A portable printer needs a hinged lid over its paper ramp. Measure x from the middle, y rearwards and z upwards from the hinge axis.

The frame's walls are 1 mm thick, with inner faces at x ±113.5, a 2.6 mm hole on the axis and tops at z 1.4, which rise to z 2.9 round the hole. The case opening is 234 mm wide, and the lid finishes flush at z 7.4. Behind it a fixed lid begins at y 56.1; sheets go in between the two. They must be turned down a ramp that falls from (y 27.6, z −2.1) to (3.3, −26.4).

Below the axis lies a bar with a channel of 6.1 mm radius about the axis, whose rear wall stands at y 2.5. The bar's back is at y 8.6. The lid opens 90°, stays up by itself, and comes off without tools at roughly 10 N, so that a knock doesn't break it. Indoor use, 50,000 a year.

I mould it in ABS, because the hinge can then be part of the lid. At each end a slit 1.4 mm wide frees an arm 2.2 mm thick, which carries a 45° cone. The cone reaches 0.95 mm into the wall's hole. A pull makes it ride out, bending the arm about 1 mm over 18.6 mm, roughly 1 % strain. The 10 N is to be tested.

The front edge is a round nose 3.6 mm thick, centred 4 mm from the axis. It sweeps a radius of 5.8 mm, 0.3 mm inside the channel, and meets the channel's rear wall at 90°. Closed, two small pads rest on the frame's walls.

Seven ribs under the lid, 1.4 mm thick and 35 mm apart, turn the sheet down. Their edges stay about 3 to 4 mm off the ramp. The rear edge ends 3.5 mm short of the fixed lid, which leaves the paper slot. Nine grooves 1.2 mm deep run across the sloping front.

The part in FreeCAD (millimetres):

```python
"""Middle lid. The middle of the hinge axis, from which the brief measures, is at (-11.5, -6.57, 58.62) here; the directions are the same."""

import math

import FreeCAD as App
import Part
from FreeCAD import Vector

WALL, DRAFT = 2, 1
GAP = 0.3  # at each end of the lid
WIDTH = 295
TOP = 66
CEILING = TOP - WALL
MID, OPENING = -11.5, 117  # the paper's centre line, and half the opening for the lids
SLOPE_Y = 24
MIDDLE_LID_Y = 46
LID_FRONT, LID_THICK, LID_NOSE, LID_NOTCH_Y = (-10.5, 57.9), 3.6, 113, 14
LID_REACH = 4
LID_ARM = 2.2
LID_SLIT = 1.4
LID_ROOT_Y = 12
DEFLECTORS, DEFLECTOR = [MID + k * 35 for k in range(-3, 4)], [(33, CEILING), (19, 58.6), (13, 54.2), (7.5, 47.6), (6.5, 47.6), (4.5, 59.5), (24, CEILING)]
RIBS, RIB_PITCH = 9, 3.6
SHEET = 1
LEFT_WALL = -125
RIGHT_WALL = 102
WALL_TOP = 60
PRINT_Z = 50


def polar(centre, r, angle):
    return (centre[0] + r * math.cos(math.radians(angle)), centre[1] + r * math.sin(math.radians(angle)))


def about(middle, size):
    return (middle - size / 2, middle + size / 2)


LID_SLOPE = math.degrees(math.atan2(TOP - LID_FRONT[1] - LID_THICK / 2, SLOPE_Y - LID_FRONT[0]))
LID_PIVOT = polar(LID_FRONT, LID_REACH, LID_SLOPE)


def block(x, y, z):
    """A box between the pairs x, y and z."""
    return Part.makeBox(
        abs(x[1] - x[0]), abs(y[1] - y[0]), abs(z[1] - z[0]), Vector(min(x), min(y), min(z))
    )


def prism(points, direction):
    return Part.Face(Part.makePolygon(points + points[:1])).extrude(direction)


def profile(points, span):
    """A polygon in y and z, extruded along x."""
    return prism([Vector(span[0], y, z) for y, z in points], Vector(span[1] - span[0], 0, 0))


def beside(side, near, far):
    """From near to far outside the lids' opening, on the left (-1) or right (1)."""
    return (MID + side * (OPENING + near), MID + side * (OPENING + far))


y, z = LID_FRONT
arm = LID_NOSE - LID_ARM

# ribs that turn the sheet down the paper guide's ramp
depth = CEILING - PRINT_Z + 4
root = 1.4 / 2
tip = root - depth * math.tan(math.radians(DRAFT / 2))
ribs = [
    prism(
        [
            Vector(x - root, 0, CEILING),
            Vector(x + root, 0, CEILING),
            Vector(x + tip, 0, CEILING - depth),
            Vector(x - tip, 0, CEILING - depth),
        ],
        Vector(0, MIDDLE_LID_Y, 0),
    )
    for x in DEFLECTORS
]
lid = Part.makeCompound(ribs).common(profile(DEFLECTOR, about(MID, WIDTH)))

top, under = (polar(LID_FRONT, LID_THICK / 2, LID_SLOPE + a) for a in (90, -90))
lid = lid.fuse(
    profile(
        [under, (SLOPE_Y + 5, CEILING), (MIDDLE_LID_Y, CEILING), (MIDDLE_LID_Y, TOP), (SLOPE_Y, TOP), top],
        about(MID, 2 * (OPENING - GAP)),
    )
)
lid = lid.fuse(Part.makeCylinder(LID_THICK / 2, 2 * arm, Vector(MID - arm, y, z), Vector(1, 0, 0)))

# grooves across the slope
groove_top = LID_THICK / 2 + 0.4
groove_floor = 2.6 - 2 * 1.6 / math.tan(math.radians(68))
grooves = []
for k in range(RIBS):
    u = (k + 1) * RIB_PITCH
    groove = profile(
        [
            (u - 2.6 / 2, groove_top),
            (u - groove_floor / 2, groove_top - 1.6),
            (u + groove_floor / 2, groove_top - 1.6),
            (u + 2.6 / 2, groove_top),
        ],
        about(MID, 2 * OPENING),
    )
    groove.Placement = App.Placement(Vector(0, y, z), App.Rotation(Vector(1, 0, 0), LID_SLOPE))
    grooves.append(groove)
lid = lid.cut(Part.makeCompound(grooves))

for s in (-1, 1):  # a springy arm at each end seats a cone in the frame's wall, and lets go at a pull of some 10 N
    for x, end in (((LID_NOSE, OPENING), LID_NOTCH_Y), ((arm - LID_SLIT, arm), LID_ROOT_Y), ((arm - LID_SLIT, OPENING), LID_PIVOT[0] + 0.5)):
        lid = lid.cut(block([MID + s * u for u in x], (y - 5, end), (50, TOP)))
    r = (LID_THICK - 0.1) / 2
    axis = Vector(s, 0, 0)
    peg = Part.makeCylinder(r, LID_NOSE - arm, Vector(MID + s * arm, *LID_PIVOT), axis).fuse(
        Part.makeCone(r, r - 1.45, 1.45, Vector(MID + s * LID_NOSE, *LID_PIVOT), axis)
    )
    lid = lid.fuse(peg)

for x in (LEFT_WALL - SHEET / 2, RIGHT_WALL + SHEET / 2):  # it rests on the walls
    lid = lid.fuse(block(about(x, 1.6), (17, 21), (CEILING - 1.2, WALL_TOP)))

for k in range(3):  # finger grip
    lid = lid.cut(block(beside(1, -8, -2), about(MIDDLE_LID_Y - 4 - 3 * k, 1.5), (TOP - 0.5, TOP)))

result = lid.removeSplitter()
Part.show(result)
```
